Near the slow end of a servo's gear train, a wheel receives up to 0.54 N m from a 10-tooth steel pinion (module 0.4, 25 degrees, shift 0.15) on an axis 9.0 mm away, and hands it to a steel pinion on its own axis. That second pinion enters from below with a ground spigot 4.04 mm across and 2.5 long. Relative to the spigot's foot, the output gear turns 0.3 mm below, a thrust face lies 2.6 mm above, and a 6.7 mm shaft passes 11.0 mm from the axis; it turns at up to 188 rpm in grease, and 100,000 are needed annually.

On 9.0 mm centres at module 0.4 the wheel has 35 teeth, with a shift of -0.15 to match the pinion's. Its tips reach 7.34 mm from the axis and clear the passing shaft by 0.3 mm.

The tooth load is 0.54 / 0.007 = 77 N. I use the whole height of the spigot as face width: 77 / (2.5 x 0.4) x 3.2 = 246 MPa at stall. Brass C360 yields near 310 and takes that, where a plastic would not. A narrower wheel of 1.9 mm would already be at 325.

The form is a plain disc, turned, reamed and parted off bar in one chucking, then hobbed on its bore so that the teeth run true to it. The 4.0 mm bore gives 0.04 mm of interference on the spigot, and a 0.2 mm lead-in on the lower side starts the press.

The model, in CadQuery:

```python
"""Wheel C."""

import math
import cadquery as cq

LEAD_IN = 0.2
STAGE_3 = (0.4, 10, 35, 0.15, 25)
BACKLASH = 0.05  # modules off each gear's teeth


def wheel(stage):
    return stage[0], stage[2], -stage[3], stage[4]


def tip_d(gear):
    module, teeth, shift, _ = gear
    return module * (teeth + 2 + 2 * shift)


WHEEL_C_W = 2.5
SPIGOT_C_D = 4.0


def teeth(gear, backlash=BACKLASH):
    """An involute spur gear's outline, with a tooth on +x."""
    module, count, shift, pressure_angle = gear
    alpha = math.radians(pressure_angle)
    pitch_r = module * count / 2
    base_r, root_r, tip_r = pitch_r * math.cos(alpha), pitch_r - module * (1.25 - shift), tip_d(gear) / 2
    thickness = module * (math.pi / 2 + 2 * shift * math.tan(alpha) - backlash)

    def half(r):
        a = math.acos(base_r / r)
        return thickness / (2 * pitch_r) + math.tan(alpha) - alpha - math.tan(a) + a

    def point(r, angle):
        return r * math.cos(angle), r * math.sin(angle)

    radii = [root_r + (tip_r - root_r) * (k / 4) ** 1.5 for k in range(5)]
    step = 2 * math.pi / count
    outline = cq.Workplane("XY").moveTo(*point(root_r, -half(root_r)))
    for k in range(count):
        mid = k * step
        outline = (
            outline
            .spline([point(r, mid - half(r)) for r in radii[1:]], includeCurrent=True)
            .threePointArc(point(tip_r, mid), point(tip_r, mid + half(tip_r)))
            .spline([point(r, mid + half(r)) for r in radii[-2::-1]], includeCurrent=True)
            .threePointArc(point(root_r, mid + step / 2), point(root_r, mid + step - half(root_r)))
        )
    return outline.close()


# turns over the output wheel
result = (
    teeth(wheel(STAGE_3))
    .extrude(WHEEL_C_W)
    .faces(">Z")
    .workplane(origin=(0, 0, WHEEL_C_W))
    .hole(SPIGOT_C_D)
    .faces("<Z")
    .edges(cq.selectors.RadiusNthSelector(0))
    .chamfer(LEAD_IN)
)
```
